- Closes the far end of a small motor-driven slide and steadies the tail of its ball screw.
- Datum: the screw's axis at the slide's end face.
- Slide: a channel 92 high; its back wall lies 29 to 41 behind the axis, with two M4 threads 35 behind, ±36 up and down.
- Front cover: a 1.5 aluminium sheet 26 ahead of the axis, held to this part by two M3 screws at ±40, and by two more to the plate at the motor's end.
- Bearing: 8 x 16 x 5, put in from the slide's side. The 8 mm tail slides in it as the screw warms, and runs on to a hand knob that starts 15 out.
- An M5 stop screw sits 8 ahead and 35 up. The slide can push on it with 1.2 kN, outwards.
- 20 a year.

The bearing and the stop decide this plate. It is milled from 6061, 67 x 92 x 8, to the outline of the slide.

The bearing seat is bored 15.99 and 5 deep from the inner face, a light press for the 16 mm ring. Behind it 3 mm remains as a shoulder, with a 13 hole for the tail. The tail floats in the inner ring, so warming does not load the plate.

Two 4.5 holes take the M4 screws at the back. They are only 6 from the rear edge, so alone they would resist the stop poorly. The cover does most of that work: 1,200 × 43/61 = 850 N reaches the front edge, nearly all of it on the upper of the two M3 screws, which is closest to the stop. Their threads run 8 deep into the middle of that edge. The slide must therefore not be driven onto its stop with the cover off.

The M5 thread for the stop goes right through, so the stop is set from outside.

The model, in build123d:

```python
"""Slide bearing plate, lying on its inner face: from the screw's axis x points to the rear, y up and z out of the slide."""

import math
from types import SimpleNamespace as Sizes
from build123d import *

def grid(dx, dy, nx=2, ny=2, at=(0, 0)):
    """A centred rectangular pattern."""
    return [(at[0] + (i - (nx - 1) / 2) * dx, at[1] + (k - (ny - 1) / 2) * dy) for i in range(nx) for k in range(ny)]


def polar(r, angle):
    return (r * math.cos(math.radians(angle)), r * math.sin(math.radians(angle)))


def bolt_circle(d, count, start=0):
    return [polar(d / 2, start + 360 * k / count) for k in range(count)]


PITCH = {3: 0.5, 4: 0.7, 5: 0.8, 6: 1, 8: 1.25, 10: 1.5, 12: 1.75, 16: 2}
CLEARANCE = {3: 3.4, 4: 4.5, 5: 5.5, 6: 6.6, 8: 9, 10: 11, 12: 13.5, 16: 17.5}
U_SCREW = Sizes(d=12, lead=4, nut_d=24, nut_l=30, flange=40, flange_t=10, flat=30, nut_holes=bolt_circle(32, 4, 45), nut_screw=4, end=8, tail_bore=15.99)
SLIDE_L = 175
SLIDE_H = 92
SLIDE_END_T = 8
SLIDE_FRONT = 50
SLIDE_BACK = 117
U_SCREW_Y = 76
SLIDE_END_SCREWS, SLIDE_COVER_SCREWS = grid(0, 72, 1, 2, (35, 0)), grid(SLIDE_L + SLIDE_END_T, 80)
U_STOP_AT = (-8, 35)


def up(x=0, y=0, z=0):
    return Location((x, y, z))


def down(x=0, y=0, z=0):
    return Plane((x, y, z), (1, 0, 0), (0, 0, -1)).location


def left(x=0, y=0, z=0):
    return Plane((x, y, z), (0, -1, 0), (-1, 0, 0)).location


def on(faces, points, z=0):
    """The places of a pattern on one face, or on each of several."""
    return [face * Pos(x, y, z) for face in (faces if isinstance(faces, list) else [faces]) for x, y in points]


HIGH = (Align.CENTER, Align.CENTER, Align.MAX)
CUT = Mode.SUBTRACT


def block(x0, x1, y0, y1, z0, z1, mode=Mode.ADD):
    with Locations(((x0 + x1) / 2, (y0 + y1) / 2, (z0 + z1) / 2)):
        Box(abs(x1 - x0), abs(y1 - y0), abs(z1 - z0), mode=mode)


def holes(places, d, depth):
    with Locations(places):
        Cylinder(d / 2, depth, align=HIGH, mode=CUT)


def clearance(places, m, depth):
    holes(places, CLEARANCE[m], depth)


def tapped_through(places, m, depth):
    holes(places, m, depth)


def tapped(places, m, depth):
    """Blind threads, drilled three pitches deeper."""
    holes(places, m, depth)
    holes(places, m - PITCH[m], depth + 3 * PITCH[m])


def slide_end():
    block(SLIDE_FRONT - U_SCREW_Y, SLIDE_BACK - U_SCREW_Y, -SLIDE_H / 2, SLIDE_H / 2, 0, SLIDE_END_T)
    clearance(on(up(z=SLIDE_END_T), SLIDE_END_SCREWS), 4, SLIDE_END_T)
    tapped_through(up(*U_STOP_AT, SLIDE_END_T), 5, SLIDE_END_T)
    tapped([left(SLIDE_FRONT - U_SCREW_Y, z, SLIDE_END_T / 2) for x, z in SLIDE_COVER_SCREWS if x > 0], 3, 8)


with BuildPart() as part:
    slide_end()
    holes(down(), U_SCREW.tail_bore, 5)  # seat of a 688 bearing
    holes(down(), 13, SLIDE_END_T)

result = part.part
```
